- Keeps a small ball bearing in its bore against the thrust of a worm.
- Datum: the worm's axis, on the face of the aluminium plate that holds the bearing.
- Bearing: 5 × 16 × 5 mm. A shim, 10 × 15.9 mm, lies on its outer ring, flush with the face.
- A pulley turns on the same shaft. Its hub, 13 mm across, begins 1 mm above the face; its rim, 23.3 mm across, begins 5.5 mm above it.
- A wall runs beside the plate, 13 mm from the axis.
- The plate can be tapped M3 round the bore. It ends 11 mm from the axis on the side away from the wall, and on one of the sides next to that.
- Thrust: up to 250 N outward, when the drive's tolerance ring slips.
- Greased, inside a closed head. Two drives in each robot, 300 a year.

The hole in the middle is settled by its neighbours: larger than the 13 mm hub, smaller than the 16 mm ring. At 14 mm the hub turns with 0.5 mm to spare and the ring is held on a land 1 mm wide.

Round it lies a ring of 20 mm with two ears, blended at R3. The M3 holes are 11 mm from the axis and nearly opposite each other, so each screw takes about half of the 250 N. The lower ear stays 0.7 mm off the wall. The upper one sits in the plate's corner: its hole is 3.2 mm from both edges, and its rim stands 0.2 mm over them.

The keeper is laser-cut from 1.5 mm stainless sheet and needs no coating. With button heads on top it reaches 3.2 mm, well below the pulley's rim.

The narrow arcs between the ears carry the thrust in bending. They are the weak spot, and their give at 250 N is to be tested.

The model, in FreeCAD:

```python
"""Bearing keeper. Holds the bearing's outer ring against the worm's thrust, over a shim that is chosen to leave no end play.
The worm's axis stands at x = 0, y = 13; the wall is at y = 0, and the plate's face at z = 0."""

import math

import FreeCAD as App
import Part
from FreeCAD import Vector

CLEARANCE = {2: 2.4, 3: 3.4, 4: 4.5, 5: 5.5, 6: 6.6, 8: 9}
RING_L = 7
WHEEL_STEPS = (2, 8, 8)
WORM_Y = RING_L + WHEEL_STEPS[0] + WHEEL_STEPS[1] / 2
KEEPER_SCREWS = [(-7.8, 20.8), (6.4, 4.1)]
KEEPER = (14, 20)
KEEPER_T = 1.5
EAR_R = 3.4
Z = Vector(0, 0, 1)


def polar(centre, radius, angle):
    return centre + Vector(radius * math.cos(angle), radius * math.sin(angle), 0)


def toward(start, end, distance):
    """The point at a distance from start, on the way to end."""
    return start + (end - start) * (distance / (end - start).Length)


def blended(centre, ring_r, ears, ear_r, radius):
    """The outline with its inside corners rounded."""
    # each ear's direction from the centre, and the half angle between its two blends
    spans = []
    for ear in ears:
        arm = ear - centre
        d = arm.Length
        half = math.acos((d**2 + (ring_r + radius)**2 - (ear_r + radius)**2) / (2 * d * (ring_r + radius)))
        spans.append((math.atan2(arm.y, arm.x), half))

    edges = []
    for i, ear in enumerate(ears):
        angle, half = spans[i]
        before = polar(centre, ring_r + radius, angle - half)
        after = polar(centre, ring_r + radius, angle + half)
        ring_start = polar(centre, ring_r, angle - half)
        ring_end = polar(centre, ring_r, angle + half)
        ear_start = toward(ear, before, ear_r)
        ear_end = toward(ear, after, ear_r)
        edges.append(Part.Arc(ring_start, toward(before, (ring_start + ear_start) * 0.5, radius), ear_start).toShape())
        edges.append(Part.Arc(ear_start, polar(ear, ear_r, angle), ear_end).toShape())
        edges.append(Part.Arc(ear_end, toward(after, (ring_end + ear_end) * 0.5, radius), ring_end).toShape())

        # round the ring to the next ear
        next_angle, next_half = spans[(i + 1) % len(spans)]
        low = angle + half
        high = next_angle - next_half
        while high < low:
            high += 2 * math.pi
        ring_next = polar(centre, ring_r, high)
        edges.append(Part.Arc(ring_end, polar(centre, ring_r, (low + high) / 2), ring_next).toShape())
    return Part.Face(Part.Wire(edges))


worm = Vector(0, WORM_Y, 0)
screws = [Vector(x, y, 0) for x, y in KEEPER_SCREWS]  # counterclockwise about the worm
outline = blended(worm, KEEPER[1] / 2, screws, EAR_R, 3)
part = outline.extrude(Z * KEEPER_T)
part = part.cut(Part.makeCylinder(KEEPER[0] / 2, KEEPER_T, worm))
for spot in screws:
    part = part.cut(Part.makeCylinder(CLEARANCE[3] / 2, KEEPER_T, spot))

result = part
Part.show(result)
```
